- Job: holds a planetary reducer on a flat aluminium carriage, and lets its pinion be set into mesh with a rack.
- Datum: the reducer's axis.
- Reducer: pilot 80 mm across and 30 mm long; four M8 threads, 16 deep, on a 100 mm circle at 45 degrees. It stands on the plate's outer face, and its pilot and shaft pass through.
- Carriage: a 92 mm opening on the axis; it can be tapped where this part needs it.
- Setting: at least 2 mm each way, straight toward and away from the rack.
- A push screw works from a block whose face is 115 mm from the axis, on the side away from the rack, 7.5 mm above the carriage.
- Load: up to 8 kN along the rack, 3.1 kN pushing the pinion out of mesh, and 2.8 kN of thrust from the helical teeth, either way along the axis. All act on the pinion's teeth, 31.8 mm from the axis and 51 mm in from the carriage's outer face.
- Damp air with fibre dust.
- 60 a year.

The plate has to slide while it is set and then stay put under 8 kN. It is a 190 x 120 mm piece sawn from 15 mm bright flat steel, bored and drilled, then zinc-plated against the damp.

Four slots, 14 x 9 mm, give M8 screws 3 mm of movement each way along the plate. The screws are of class 10.9, on washers; class 8.8 can't give the clamp that is needed. Once tight they hold by friction: 4 x 24 kN x 0.15 = 14 kN, against 8.6 kN from the first two loads together. The 8 kN also turns the plate, with 8 kN x 31.8 mm = 254 N m, or 0.7 kN on each screw, 90 mm from the axis. With its quarter of the 8.6 kN, the worst-placed screw has 2.8 kN to hold. Thrust and overhang take up to 2.8 kN off its clamp, which leaves (24 - 2.8) x 0.15 = 3.2 kN: it holds, but with little to spare, so the screws are tightened with a torque wrench. The push screw bears on the plain end, 95 mm from the axis.

The underside lies on the carriage, so the reducer's screw heads are sunk 8.5 mm into it. That leaves 6.5 mm of steel under them. The 80 mm bore centres the reducer and is cut from the reducer's side, with a 0.5 mm lead-in there.

CAD program (build123d, mm):

```python
"""Mesh plate."""

import math
from collections import namedtuple
from build123d import *

X, Y, Z = Vector(1, 0, 0), Vector(0, 1, 0), Vector(0, 0, 1)


def cos(angle):
    return math.cos(math.radians(angle))


def grid(xs, ys, zs):
    return [(x, y, z) for x in xs for y in ys for z in zs]


def pair(half, middle=0):
    return [middle - half, middle + half]


def bolt_circle(diameter, z):
    return grid(pair(diameter / 2 * cos(45)), pair(diameter / 2 * cos(45)), [z])


def at(origin, up=Z, along=None):
    """A place: where its origin lies, and the ways of its z and x axes."""
    return Location(Plane(origin, x_dir=along or (Y if abs(up.X) > 0.9 else X), z_dir=up))


CLEAR = {3: 3.4, 4: 4.5, 5: 5.5, 6: 6.6, 8: 9, 10: 11, 12: 13.5, 16: 17.5, 20: 22, 45: 46}
SINK = {5: 9.5, 6: 11, 8: 14.5, 10: 17.5}
SINK_DEEP = {5: 5.5, 6: 6.5, 8: 8.5, 10: 10.5}
Reducer = namedtuple("Reducer", "body length nose nose_l journal shaft shaft_end key circle screw ratio stages")
TRAVEL_REDUCER = Reducer(115, 120, 80, 30, 40, 32, 67.5, 10, 100, 8, 5, 1)
MESH_L, MESH_W, MESH_T, MESH_PLAY = 190, 120, 15, 5
MESH_HOLES = grid(pair(78), pair(45), [0])
LEAD_IN = 0.5


def block(xs, ys, zs, mode=Mode.ADD):
    with Locations((sum(xs) / 2, sum(ys) / 2, sum(zs) / 2)):
        Box(abs(xs[1] - xs[0]), abs(ys[1] - ys[0]), abs(zs[1] - zs[0]), mode=mode)


def rod(diameter, zs, places=(Location(),), mode=Mode.ADD):
    with Locations(*[place * Pos(0, 0, sum(zs) / 2) for place in places]):
        Cylinder(diameter / 2, abs(zs[1] - zs[0]), mode=mode)


def holes(points, out, diameter, depth):
    """Holes that go in at the points, on a face that looks toward out."""
    rod(diameter, (-depth, 0), [at(point, out) for point in points], Mode.SUBTRACT)


def sunk_holes(seats, out, size, thickness, sink=None):
    """Counterbored screw holes, from the points where they meet the seat."""
    tops = [Vector(seat) + out * thickness for seat in seats]
    holes(tops, out, CLEAR[size], thickness)
    holes(tops, out, SINK[size], sink or SINK_DEEP[size])


def slots(places, length, width, depth):
    with BuildSketch(*[Plane(place) for place in places]) as outline:
        SlotOverall(length, width)
    extrude(outline.sketch, amount=-depth, mode=Mode.SUBTRACT)


def turned(profile, mode=Mode.ADD):
    with BuildSketch(Plane.XZ) as half:
        Polygon(*profile, align=None)
    revolve(half.sketch, Axis.Z, mode=mode)


def reducer_seat(reducer, zs):
    """Pilot bore and screws of a reducer that stands on the upper face."""
    radius = reducer.nose / 2
    turned([(0, zs[0]), (radius, zs[0]), (radius, zs[1] - LEAD_IN), (radius + LEAD_IN, zs[1]), (0, zs[1])], Mode.SUBTRACT)
    sunk_holes(bolt_circle(reducer.circle, zs[1]), -Z, reducer.screw, zs[1] - zs[0])


with BuildPart() as mesh:
    block(pair(MESH_L / 2), pair(MESH_W / 2), (0, MESH_T))
    reducer_seat(TRAVEL_REDUCER, (0, MESH_T))
    slots([at(point, -Z) for point in MESH_HOLES], CLEAR[8] + MESH_PLAY, CLEAR[8], MESH_T)

result = mesh.part
```
